A hand-worked fastener holds a removable panel to a tray, and this is its fixed half: 8,000 a year, indoors at -25 to +70 °C. Depths are from the panel's front. The panel is 1.2 mm thick with a 7 mm hole; directly behind it lies a 1.2 mm tab with an 8.3 mm hole on the same axis. These are bare sizes: powder paint adds about 0.07 to each face. The part must stay in the panel when the panel comes off, passing freely through the tab, yet grip behind the tab once a 3.8 mm pin is pushed along its axis. The pin, in its released position, has a neck 2 mm thick where it is gripped; as it is pushed, a bulb 4 mm across passes there ahead of the 3.8. Pushing it should take under 40 N, and a screw head 5.6 across, 12.3 below the axis, must stay reachable.

Two spring legs do both jobs, moulded in one piece in PA6. As moulded they are closed: barbs 7.3 across catch behind the panel's 7 hole, while shoulders 8 across still pass the tab's 8.3.

At their tips the legs carry lips 2.4 apart. The 3.8 pin spreads each by 0.7, which, left free, would move the shoulders out by about 0.45, nearly 0.4 past the painted tab's edge. Their sloping faces meet that edge first and wedge the two sheets together.

Barbs and shoulders leave room for the paint. Four coats make the two sheets 2.7 thick, so slopes that end 2.8 deep would stop with barely 0.1 behind the tab; barbs 1.31 deep wouldn't clear the coated panel's 1.35. I therefore set both 0.3 deeper: the barbs' faces at 1.6, the slopes between 2.6 and 3.1. The shoulders then hold by nearly 0.3.

The legs need length. Rooted at the panel they would be 5.8 long and strain by about 7%. I therefore stand a neck 9 mm out in front and root them 7 mm out: 12.8 to the lips, 1.4% strain at the edges of their curved section, 1.6% as the bulb passes, and about a tenth of the force. That is for free legs. Behind the painted tab the shoulders stop after about 0.4 while the lips go on to 0.7, so the legs bend hardest where they thicken into the barbs: I estimate about 2% there, and 3 to 4% as the bulb passes. Lips 2.1 apart would go on to 0.85 and raise this to 4%, and 5% as the bulb passes. They are therefore moulded 2.4 apart, which still lets the shoulders reach the tab's edge. Windows in neck and flange give the legs room to spread, and let the mould form their shoulders in a straight pull. The 12 mm flange leaves the screw free.

The model, in CadQuery:

```python
"""Grommet.  The plunger, which is the brief's pin, is pushed between the legs' lips and spreads them: the shoulders then bear behind the tray's tab."""

import cadquery as cq

SHEET = 1.21
KNOB_HOLE = 7
NECK_D = 8
NECK_H = 9
GROMMET_D = 12
GROMMET_H = 2
WAIST_D, BARB_D, SHOULDER_D, SHOULDER_Z = 6.2, 7.3, 8, (2.6, 3.1)  # as moulded, barb and shoulder pass the tab's hole but not the panel's
LEG_Z, LEG_W, LEG_SLOT, LEG_ROOM, BORE_D, LIP_GAP, LIP_Z = (-7, 6.4), 3.2, 1, 8.7, 4.1, 2.4, 5.8


def turned(*points):
    """A solid of revolution about z, from (radius, z) points."""
    return cq.Workplane("XZ").polyline(points).close().revolve(360, (0, 0, 0), (0, 1, 0))


def grommet_window():
    """The room in neck and flange in which the legs spread."""
    root, tip = LEG_Z
    return (
        cq.Workplane("XY")
        .workplane(offset=root)
        .rect(LEG_ROOM, LEG_W + 2 * LEG_SLOT)
        .extrude(tip - root, taper=-0.5)
    )


def grommet_blade():
    """The drafted slice that the two legs are cut from."""
    leg, tip = LEG_W / 2, LEG_Z[1]
    return (
        cq.Workplane("YZ")
        .polyline([(-leg - 0.08, -NECK_H), (leg + 0.08, -NECK_H), (leg - 0.06, tip), (0.06 - leg, tip)])
        .close()
        .extrude(LEG_ROOM / 2, both=True)
    )


def grommet_bore():
    """The plunger's guide, which ends in the ramp of the legs' lips."""
    return turned((0, -NECK_H), (BORE_D / 2 + 0.12, -NECK_H), (BORE_D / 2 + 0.1, LEG_Z[0]), (BORE_D / 2, LIP_Z - 0.8), (LIP_GAP / 2, LIP_Z), (0, LIP_Z))


waist, barb, shoulder, spigot, (foot, crest), tip = WAIST_D / 2, BARB_D / 2, SHOULDER_D / 2, KNOB_HOLE / 2 - 0.1, SHOULDER_Z, LEG_Z[1]
# The barbs clear the painted panel, 1.35 thick; the shoulders' slopes end behind the painted pair, 2.7 thick
legs = turned((0, -NECK_H), (waist - 0.1, -NECK_H), (waist, SHEET + 0.4), (barb, SHEET + 0.4), (barb, foot),
              (shoulder, crest), (shoulder, crest + 0.4), (waist - 0.4, tip), (0, tip))

# Neck, flange, and a spigot in the panel's hole
grommet = (
    turned((0, -NECK_H), (NECK_D / 2 - 0.1, -NECK_H), (NECK_D / 2, -GROMMET_H), (GROMMET_D / 2, -GROMMET_H), (GROMMET_D / 2, 0),
           (spigot, 0), (spigot, SHEET), (0, SHEET))
    .edges("%CIRCLE")
    .filter(lambda e: abs(e.Center().z + GROMMET_H) < 1e-4)
    .fillet(0.9)
)
lip_gap = (
    cq.Workplane("XY")
    .workplane(offset=crest)
    .rect(LIP_GAP, 2 * LEG_W)
    .extrude(tip - crest)
)

result = (
    grommet
    .cut(grommet_window())
    .cut(grommet_blade())
    .union(legs.intersect(grommet_blade()))
    .cut(grommet_bore())
    .cut(lip_gap)
)
```
